Two legs of a thin, tensioned wire hold back the striker of a high-voltage fuse link. Both pass through a brass plate, but only one may touch it electrically. This part insulates the other leg and passes its pull to the plate.

Requirements, with heights from the plate's outer face:

- Plate: 0.8 mm thick, with a 3.2 mm hole centred on the leg. Behind it lies a 0.5 mm brass floor with an 8 mm hole, whose centre is 2.125 mm from the leg.
- Leg: 0.25 mm wire with a 0.4 mm head, which must pass through.
- A brass ferrule on the leg, 1.9 mm across, bears on this part at a height of 2 mm with 41 N, constantly, for twenty years.
- The other leg's ferrule, up to 2 mm across, stands on the plate 4.25 mm away, centre to centre. Keep clear of it.
- The fuse runs warm, and fired ware strays by up to 3% in size.
- Quantity: 20,000 a year.

The load never lets up, and the place is warm. A plastic bush would creep and let the striker move; steatite does not, and it insulates. It is dry-pressed along its axis and fired, so the shape is a plain stepped cylinder without undercuts.

The head is 5.5 mm across and 2 mm high. It covers the 3.2 mm hole with a shoulder over 1 mm wide, and stays 0.5 mm clear of the other ferrule. Under the loaded ferrule the pressure is 41 / 2.4 = 17 MPa, which is low for a ceramic in compression.

A 3 mm spigot, 1.5 mm long, reaches through the plate and the floor behind it, 1.3 mm in all, so the leg cannot touch either. Fired 3% large it measures 3.09 mm and still enters.

The 0.8 mm bore lets the wire's 0.4 mm head through, but the ferrule spans it. The outer edges at both ends have 0.3 mm chamfers.

CAD program (OpenSCAD, mm):

```openscad
// Wire bush. Keeps one leg off the plate, so that the current must run through the whole holding wire.

$fn = 96;

CHAMFER = 0.3;
WIRE_HOLE_D = 0.8;
BUSH_D = 5.5;
BUSH_L = 2;
SPIGOT_D = 3;
SPIGOT_L = 1.5;

module bush() {
    rotate_extrude()
        polygon([
            [WIRE_HOLE_D / 2, -SPIGOT_L],
            [SPIGOT_D / 2 - CHAMFER, -SPIGOT_L],
            [SPIGOT_D / 2, -SPIGOT_L + CHAMFER],
            [SPIGOT_D / 2, 0],
            [BUSH_D / 2, 0],
            [BUSH_D / 2, BUSH_L - CHAMFER],
            [BUSH_D / 2 - CHAMFER, BUSH_L],
            [WIRE_HOLE_D / 2, BUSH_L]
        ]);
}

bush();
```
